A robot arm for training rooms stands unbolted on a cross-shaped steel frame. This part is one of the frame's two long members.

- The two lie parallel, 280 mm between centre lines, straight on the floor.
- A plate 340 mm long and 19 mm thick is welded on top, centred on the member's length.
- Cross members are welded to both flanks, centred 140 mm either side of mid-length. Backing plates for their walls must fit inside this member.
- It must reach at least 700 mm each way from mid-length, and be no longer than 1,700 mm.
- Height at most 60 mm, so that people don't trip.
- When the arm is about to tip, which only misuse brings about, the floor pushes up with 2,270 N at one end. The member must not stay bent.
- People handle the ends.
- 2,000 a year.

The member is a beam that sticks out past the plate, and it needs an inside that a welder can reach. A closed tube would shut the backing plates out, so I take a channel laid open side down: its flat back takes the plate, and its two walls stand on the floor.

The section is 88.9 × 44.45 mm with 6.35 mm walls, in S235, which welds easily. At 1,490 mm long it reaches 745 mm each way, 575 mm past the plate's edge. The bending stress there is 2,270 × 575 / 6,100 mm³ ≈ 214 MPa, just below the 235 MPa yield, which is enough for a load that only misuse brings.

Sawing to length is the only forming step. The edges of both ends are broken by 0.4 mm, since hands and shoes meet them.

The part in FreeCAD (millimetres):

```python
"""Stand rail, drawn upside down: its back lies on z = 0 and its open side looks up. X runs along it, from mid-length."""

import FreeCAD as App
import Part
from FreeCAD import Vector

EDGE_BREAK = 0.4
STAND_L = 1490
CHANNEL_W, CHANNEL_H, CHANNEL_T = 88.9, 44.45, 6.35
length = STAND_L
dressed = True

x0 = -length / 2
y_out = CHANNEL_W / 2
y_in = y_out - CHANNEL_T
profile = Part.makePolygon([
    Vector(x0, -y_out, 0),
    Vector(x0, y_out, 0),
    Vector(x0, y_out, CHANNEL_H),
    Vector(x0, y_in, CHANNEL_H),
    Vector(x0, y_in, CHANNEL_T),
    Vector(x0, -y_in, CHANNEL_T),
    Vector(x0, -y_in, CHANNEL_H),
    Vector(x0, -y_out, CHANNEL_H),
    Vector(x0, -y_out, 0),
])
bar = Part.Face(profile).extrude(Vector(length, 0, 0))
if dressed:
    end_edges = [e for e in bar.Edges if abs(abs(e.CenterOfMass.x) - length / 2) < 0.001]
    bar = bar.makeChamfer(EDGE_BREAK, end_edges)

result = bar
Part.show(result)
```
